- Job: tie the two side plates of a cleaning robot's hull together. Two of the ties also keep the battery from sliding.
- Side plates: inner faces 370 mm apart, 5 mm thick, with a 5.5 mm hole at each end of the tie. An M5 × 16 screw comes through from outside.
- Battery: 175 mm long, 150 mm wide, 3.3 kg, midway between the plates. The axes of its two ties are 188 mm apart, one at each end of the pack.
- Load: when the safety rope catches the 30 kg robot with 1,400 N, the pack pushes on one tie with 3.3 × 1,400 / 30 = 154 N.
- The pack is lifted out upward between its two ties.
- Dry inside the hull.
- 900 a year.

The tie sets the distance between the plates, so its length and its square ends matter most. I saw it from round 6061-T6 bar and face both ends to 370 mm. The M5 screw reaches 11 mm past the plate, so each end gets 12 mm of full thread.

The battery leaves 6.5 mm from its end to the tie's axis. A 10 mm bar leaves 1.5 mm of gap, enough to lift the pack out. With 154 N spread over the pack's 150 mm, the bending moment is 77 × 147.5 = 11,400 N mm. On a section modulus of 98 mm³ that is 116 MPa, well under the alloy's yield of about 275. The bar bows about 4 mm and springs back. It needs no other machining, so all three ties are the same piece.

The model, in CadQuery:

```python
"""Cross member."""

import math
import cadquery as cq

G18 = 9.73
PITCH = {3: 0.5, 4: 0.7, 5: 0.8, 6: 1, 8: 1.25, G18: 0.907}
CORE = {3: 2.5, 4: 3.3, 5: 4.2, 6: 5, 8: 6.8, G18: 8.8}  # tap drills
PLATE_X, PLATE_T = 190, 5  # outer face and thickness of a side plate
INNER_X = PLATE_X - PLATE_T
CROSS_D, CROSS_TAP = 10, 12


def drill_depth(d, thread):
    return thread + 3 * PITCH[d]


def tapped(d, thread):
    """A blind tapped hole, down from z = 0."""
    deep = drill_depth(d, thread)
    tip = deep + CORE[d] / 2 * math.tan(math.radians(20))
    return (
        cq.Workplane("XZ")
        .polyline([(0, 0), (d / 2, 0), (d / 2, -thread), (CORE[d] / 2, -thread), (CORE[d] / 2, -deep), (0, -tip)])
        .close()
        .revolve(360, (0, 0, 0), (0, 1, 0))
    )


hole = tapped(5, CROSS_TAP).translate((0, 0, INNER_X))

bar = (
    cq.Workplane("XY")
    .circle(CROSS_D / 2)
    .extrude(INNER_X, both=True)
    .cut(hole)
    .cut(hole.mirror("XY"))
)

result = bar
```
